Design the piston of a double-acting hydraulic cylinder, 38.1 mm bore, 207 bar. The oil is often dirty.

It travels 139.7 mm between two flat end faces that are 174.6 mm apart, and stops on both. Four bought split iron rings seal it: 2.38 mm wide and 1.5 mm thick.

It sits on the end of the rod. Measured back from the rod's shoulder, the rod has a 19.27 mm pilot for 6.5 mm, then a 3/4-16 thread from 10.5 to 33.4 mm. The shoulder is flat out to 24.6 mm diameter, with a 0.8 mm radius at its root. The piston pushes on it with 23.6 kN and pulls on the thread with 13.1 kN. It has to be tightened from its rear face. 200 a year.

The end faces and the stroke leave 34.9 mm for the piston's length. It is turned from ductile iron, which runs well against a steel bore. Outside, ring grooves and rod seat are cut in one chucking, so the piston is true to the rod. Its 38.04 mm outside leaves 0.06 mm of play.

The rings sit in 2.45 mm grooves, 6.35 mm apart.

The seat is 19.3 mm across and 8 mm deep, with the thread behind it. A 1 mm chamfer at its mouth clears the rod's radius, so the piston bears on the flat shoulder. That ring is 119 mm², and the push alone puts 198 MPa on it. Tightening adds more, so bedding-in must be tested.

Four 5.2 mm holes in the rear face take a pin socket. They are 5 mm deep and stop 1.7 mm short of the first ring groove.

CAD program (CadQuery, mm):

```python
"""Piston. Z = 0 is its rear face; the rod's shoulder bears on the front face, at Z = PISTON_L."""

import cadquery as cq

INCH = 25.4
EDGE = 0.4  # broken edges
LEAD = 0.5  # chamfer at both ends of the outside
BORE = 1.5 * INCH
STUD_D = 3 / 4 * INCH
PISTON_D = BORE - 0.06
PISTON_L = 11 / 8 * INCH
PISTON_SEAT_D, PISTON_SEAT_L = 19.3, 8  # just over the thread, so that the rod's shoulder has a wide land
SPANNER_HOLES, SPANNER_CIRCLE = 4, 9 / 8 * INCH  # in the rear face, for a socket with 5 mm pins
SPANNER_HOLE_D, SPANNER_HOLE_DEPTH = 5.2, 5
RING_GROOVE_W, RING_GROOVE_D = 2.45, 34.8
RING_PITCH = 6.35
RING_Z = [PISTON_L / 2 + (k - 1.5) * RING_PITCH for k in range(4)]
SHOULDER_R = 0.8  # at the root of the rod's shoulder
PISTON_SEAT_LEAD = SHOULDER_R + 0.2  # clears that radius, so that the piston bears on the shoulder

r, seat, thread, seat_z = PISTON_D / 2, PISTON_SEAT_D / 2, STUD_D / 2, PISTON_L - PISTON_SEAT_L

ring_grooves = (
    cq.Workplane("XZ")
    .pushPoints([(r, z) for z in RING_Z])
    .rect(PISTON_D - RING_GROOVE_D, RING_GROOVE_W)
    .revolve(360, (0, 0, 0), (0, 1, 0))
)

piston = (
    cq.Workplane("XZ")
    .polyline([(thread + EDGE, 0), (r - LEAD, 0), (r, LEAD), (r, PISTON_L - LEAD), (r - LEAD, PISTON_L), (seat + PISTON_SEAT_LEAD, PISTON_L),
               (seat, PISTON_L - PISTON_SEAT_LEAD), (seat, seat_z), (thread, seat_z + thread - seat), (thread, EDGE)])
    .close()
    .revolve(360, (0, 0, 0), (0, 1, 0))
    .cut(ring_grooves)
    .faces("<Z")
    .workplane(origin=(0, 0, 0))
    .polarArray(SPANNER_CIRCLE / 2, 0, 360, SPANNER_HOLES)
    .cskHole(SPANNER_HOLE_D, SPANNER_HOLE_D + 2 * EDGE, 90, depth=SPANNER_HOLE_DEPTH)
)

result = piston
```
